- Pressure tube of a hand-pumped lift, standing upright in its oil tank.
- Datum: the floor of the lower socket.
- Both ends enter sockets of 38.3 mm bore: the lower is 6 mm deep, the upper 10 mm. Their floors are 464.2 mm apart.
- A 25.4 mm ram moves inside. It is sealed and guided above the tube, not by the tube's wall.
- The ram's foot carries a stop disc 30 mm across, which travels up the tube. A guide 31 mm across dips 7 mm into the upper end.
- Greatest pressure: 77 bar, when the relief valve opens. With the ram against its upper stop, the tube also holds the full end thrust.
- The tank's lid closes round the tube about 247 mm up.
- 400 a year.

Because the ram doesn't seal on the wall, the bore needs no honing. Seamless tube can be used as drawn, sawn to 464.2 mm.

The sockets call for 38.1 mm outside. The 31 mm guide limits the wall to 3.5 mm; 3 mm gives a 32.1 mm bore, which clears the guide by 0.55 mm and the stop disc by about 1 mm all round.

At 77 bar the hoop stress is 7.7 × 32.1 / (2 × 3) = 41 MPa. With the ram on its stop, the end thrust is 7.7 × 809 mm² = 6.2 kN on 331 mm² of steel, or 19 MPa. S355 has plenty in hand and welds oil-tight to both sockets and to the lid.

The sockets locate the tube for welding, so its ends need only a square cut. The part above the lid is painted with the pump.

CAD program (CadQuery, mm):

```python
"""Cylinder."""

import cadquery as cq

LIFT = 600
RAISED = 100  # the carriage stands so far above its lowest place
LIGHT = 4.76
BODY_Z = 230
BODY_H = 40
TUBE_D = 38.1
TUBE_WALL = 3
TUBE_SOCKET = 6
WELL_Z = 110
FOOT_BOLT_H = 6.4
TOP_L = 40
TOP_SOCKET = 10
GLAND_NOSE = 19
GLAND_GUIDE = 20
COPPER = 2
BODY_TOP = BODY_Z + BODY_H
RAM_Z = WELL_Z + FOOT_BOLT_H + LIGHT + RAISED
GLAND_Z = RAM_Z + LIFT - RAISED + GLAND_GUIDE + GLAND_NOSE  # its shoulder
TOP_Z, TUBE_Z = GLAND_Z - COPPER - TOP_L, BODY_TOP - TUBE_SOCKET

outside = TUBE_D
inside = TUBE_D - 2 * TUBE_WALL
length = TOP_Z + TOP_SOCKET - TUBE_Z

result = cq.Workplane("XY").circle(outside / 2).circle(inside / 2).extrude(length)
```
